Needed: 200,000 hubs a year for a drive wheel that runs on a curtain rod. A soft TPU tyre, 25 mm in diameter and 11 mm wide, is moulded round the hub and must not creep round or off it. The steel axle is 5 mm thick with one flat, 4.6 mm across. Measured from the middle of the tyre, a bearing's shoulder lies at -6.3 mm and a gear's face at +6.2 mm; the hub is pushed on with its gear end first. It passes 0.64 N m in both directions under a radial load of 101 N.

Torque enters through half the width of one small flat. With the pressure rising evenly to its edge, over the 11.8 mm of flat that the end chamfer leaves, that is 3 x 640 / (11.8 x 1.36²) = 88 MPa, so I choose nylon with 30 % glass. The barrel uses nearly all the length on offer, 12.1 mm, and its bore is 0.03 mm tight on the axle.

A solid hub would sink and warp in the mould. This one has an 8 mm barrel, a 2 mm web and a thin rim as wide as the tyre.

From the rim a ridge, 2 mm thick, stands out to 20.2 mm diameter inside the tyre and keeps it from sliding off sideways. Eight 1.6 mm holes through the ridge fill with TPU, so the tyre is also keyed against turning. A chamfer at the gear end starts the hub on the axle.

The part in build123d (millimetres):

```python
"""Wheel hub."""

import math
from functools import cache
from build123d import *

DRAFT = 0.7
PRESS = 0.03
TYRE_W = 11
HUB_D = 19
HUB_Y = (-5.9, 6.2)
SHAFT_D = 5
SHAFT_FLAT = 4.6


def tan(a):
    return math.tan(math.radians(a))


Z = Vector(0, 0, 1)
SUB = Mode.SUBTRACT


def block(x, y, z, way=None, draft=DRAFT):
    """A box over three spans. With a way, it narrows by the draft in that direction."""
    low, high = Vector(min(x), min(y), min(z)), Vector(max(x), max(y), max(z))
    box = Solid.make_box(*(high - low), Plane(low))
    if way is None:
        return box
    root = Face(box.faces().sort_by(Axis((0, 0, 0), way))[0].outer_wire())
    return drafted(root, way * abs((high - low).dot(way)), draft)


def drafted(face, reach, draft=DRAFT):
    return Solid.extrude_taper(face if face.normal_at().dot(reach) > 0 else -face, reach, draft)


def peg(at, way, d, length, draft=0):
    """A round boss or core pin that starts at a point."""
    plane = Plane(at, z_dir=way)
    return Solid.make_cone(d / 2, d / 2 - length * tan(draft), length, plane) if draft else Solid.make_cylinder(d / 2, length, plane)


def flat(points):
    return Face(Wire.make_polygon(points))


def turned(outline, at=(0, 0, 0), way=Z):
    """A solid of revolution from (radius, height) corners."""
    return Solid.revolve(flat([(r, 0, h) for r, h in outline]), 360, Axis.Z).transform_shape(Plane(at, z_dir=way).reverse_transform)


def bore(at, way, d, depth, lead=0.3, draft=0):
    """A hole with a lead-in chamfer. With draft, it has its size at the floor."""
    mouth = d / 2 + depth * tan(draft)
    return turned([(0, 0), (mouth + lead, 0), (mouth, lead), (d / 2, depth), (0, depth)], at, way)


def d_bar(play, z):
    """The section of the wheel shaft, with its flat on +x."""
    return peg((0, 0, z[0]), Z, SHAFT_D + play, z[1] - z[0]).cut(block((SHAFT_FLAT - SHAFT_D / 2 + play / 2, 9), (-9, 9), (-30, 30)))


def tyre_keys():
    """The tyre flows through these holes in the hub's ridge."""
    return [peg(Vector(HUB_D / 2 - 1.3, 0, -1).rotate(Axis.Z, a), Z, 1.6, 2) for a in range(0, 360, 45)]


@cache
def make_wheel_hub():
    r, side, (y0, y1) = HUB_D / 2, TYRE_W / 2, HUB_Y
    with BuildPart() as hub:
        with BuildSketch(Plane.XZ):
            Polygon((0, y0), (3.9, y0), (4, -1), (5.6, -1), (5.7, -side), (7.1, -side), (7.2, -1), (r + 0.6, -1),
                    (r + 0.6, 1), (7.2, 1), (7.1, side), (5.7, side), (5.6, 1), (4, 1), (3.9, y1), (0, y1), align=None)
        revolve()
        add(tyre_keys(), mode=SUB)
        add(d_bar(-PRESS, HUB_Y), mode=SUB)
        add(bore((0, 0, y1), -Z, SHAFT_D - 0.1, 0.31, 0.3), mode=SUB)
    return hub.part


result = make_wheel_hub()
```
